An obstacle scanner, 85 mm high and weighing 250 g, has to look along the floor between a truck's legs. It hangs in a bay cut into a 15 mm steel base plate, low enough for a carriage that comes down to 71 mm above that plate. The scanner's upright mounting face must stand 10 mm in front of the bay's edge, and it takes two M4 screws 40 apart, 15 below the plate's upper face. In the plate are two tapped M6 holes, 100 apart and 25 behind that mounting face. The scanner's aim should hold while the truck drives over floor joints. We need 100 a year.

The screws lie in two planes at right angles, one on top of the plate and one hanging in the bay, so one folded angle joins them. It is laser-cut from 3 mm S235 and bent once, which needs no tool of its own at 100 a year.

The upper flange is 38 deep and lies on the plate, and the other reaches 29 below the plate's face. The scanner therefore sits down in the bay instead of on top, where the carriage would strike it. With its inside radius of 3, the bend stays clear of the bay's edge, and the hanging flange has 7 mm behind it.

It is 128 wide, which leaves 10.7 beside each M6 hole. That width and the short drop keep the light scanner steady. Clearance holes of 6.6 and 4.5 allow a small correction of its aim.

CAD program (FreeCAD, mm):

```python
"""Rear bracket."""

import math

import FreeCAD as App
import Part
from FreeCAD import Vector

CLEAR = {3: 3.4, 4: 4.5, 5: 5.5, 6: 6.6, 8: 9, 10: 11, 12: 13.5, 16: 17.5, 22: 22.3, 50: 50.5}


def grid(xs, ys):
    return [(x, y) for x in xs for y in ys]


def both(*values):
    return [side * v for v in values for side in (-1, 1)]


LEG_TOP = 95
FOOT_T = 15
MAST_Z = LEG_TOP + FOOT_T
EYE_HOLES = grid(both(20), [25])
BRACKET_T = 3
REAR_EYE_Z = 70
REAR_FEET = grid([-25], both(50))


def bend(centre, r):
    """Quarter arc in the XZ plane, from +x round to +z of its centre."""
    d = r * math.sqrt(0.5)
    return Part.Arc(
        centre + Vector(r, 0, 0), centre + Vector(d, 0, d), centre + Vector(0, 0, r)
    ).toShape()


def line(x1, z1, x2, z2):
    return Part.LineSegment(Vector(x1, -half, z1), Vector(x2, -half, z2)).toShape()


half = REAR_FEET[1][1] + 14
inside = BRACKET_T
outside = inside + BRACKET_T
low = BRACKET_T - 32
centre = Vector(-outside, -half, BRACKET_T - outside)

outline = Part.Wire([
    line(0, low, 0, centre.z),
    bend(centre, outside),
    line(centre.x, BRACKET_T, -38, BRACKET_T),
    line(-38, BRACKET_T, -38, 0),
    line(-38, 0, centre.x, 0),
    bend(centre, inside),
    line(-BRACKET_T, centre.z, -BRACKET_T, low),
    line(-BRACKET_T, low, 0, low),
])
bracket = Part.Face(outline).extrude(Vector(0, 2 * half, 0))

holes = [
    Part.makeCylinder(CLEAR[6] / 2, BRACKET_T + 2, Vector(x, y, -1))
    for x, y in REAR_FEET
]
holes += [
    Part.makeCylinder(
        CLEAR[4] / 2,
        BRACKET_T + 2,
        Vector(-BRACKET_T - 1, y, z + REAR_EYE_Z - MAST_Z),
        Vector(1, 0, 0),
    )
    for y, z in EYE_HOLES
]

result = bracket.cut(holes)
Part.show(result)
```
